At the rear of a semiconductor stack, one rigid member takes the pull of four M16 clamp bolts and passes it to two insulating pucks. From its middle, the pucks are centred 130 mm above and below. They are 70 mm in diameter, with spigots of 11.8 mm diameter and 4 mm length. The bolts lie on the same line, 35 and 225 mm above and below, each pulling 45 kN; their ends reach 44 mm past the pucks' faces. They are turned from the far end, where the fitter stands, so nothing may need holding here. A key must still reach an M8 socket screw behind the member's middle. Produce 240 a year.

Each puck pushes with 90 kN midway between two bolts, so the member works in bending with a 95 mm lever. A flat bar of 50 x 40 mm, 500 mm long, takes it. At a puck, less the spigot's hole, the section modulus is about 12,000 mm³, and 45 kN x 95 mm gives about 355 MPa. Plain mild steel would yield, so I take 42CrMo4, hardened and tempered.

It is sawn from bar, drilled and tapped; no other shaping is needed. The bolts screw straight into the yoke through its full 40 mm, 2.5 diameters, and no nuts need holding.

Two blind holes, 12 mm in diameter and 5 mm deep, drop over the spigots. One yoke on two spigots can't twist while the bolts are tightened, which two short yokes could. With the bolts out, spigots 4 mm long can't keep its 7.5 kg from tipping off, so it is bonded with epoxy to both pucks, which are themselves bonded to the stack. A 17.5 mm hole through the middle lets the key pass to the M8 screw.

The model, in OpenSCAD:

```openscad
// Clamp yoke. One for a pair: it sits on the spigots of both insulators, so it can't twist. A key reaches the sink's screw through its middle.

$fn = 96;

CLEAR_M16 = 17.5;  // clearance hole
SINK_L = 250;
SINK_GAP = 10;
PAIR_ZS = [-(SINK_L + SINK_GAP) / 2, (SINK_L + SINK_GAP) / 2];
TIE_ZS = [-95, 95];
TIE_D = 16;
SPIGOT_D = 12;
SPIGOT_H = 4;
CLAMP_L = 240;
YOKE_W = 50;
YOKE_T = 40;
YOKE_L = CLAMP_L + SINK_L + SINK_GAP;
eps = 0.01;

module hole(start, end, d, z = 0) {
    translate([0, start, z])
        rotate([-90, 0, 0])
            cylinder(h = end - start, d = d);
}

difference() {
    translate([-YOKE_W / 2, 0, -YOKE_L / 2])
        cube([YOKE_W, YOKE_T, YOKE_L]);

    for (z = PAIR_ZS) {
        for (tie = TIE_ZS)
            hole(-eps, YOKE_T + eps, TIE_D, z + tie);
        hole(-eps, SPIGOT_H + 1, SPIGOT_D, z);
    }
    hole(-eps, YOKE_T + eps, CLEAR_M16);
}
```
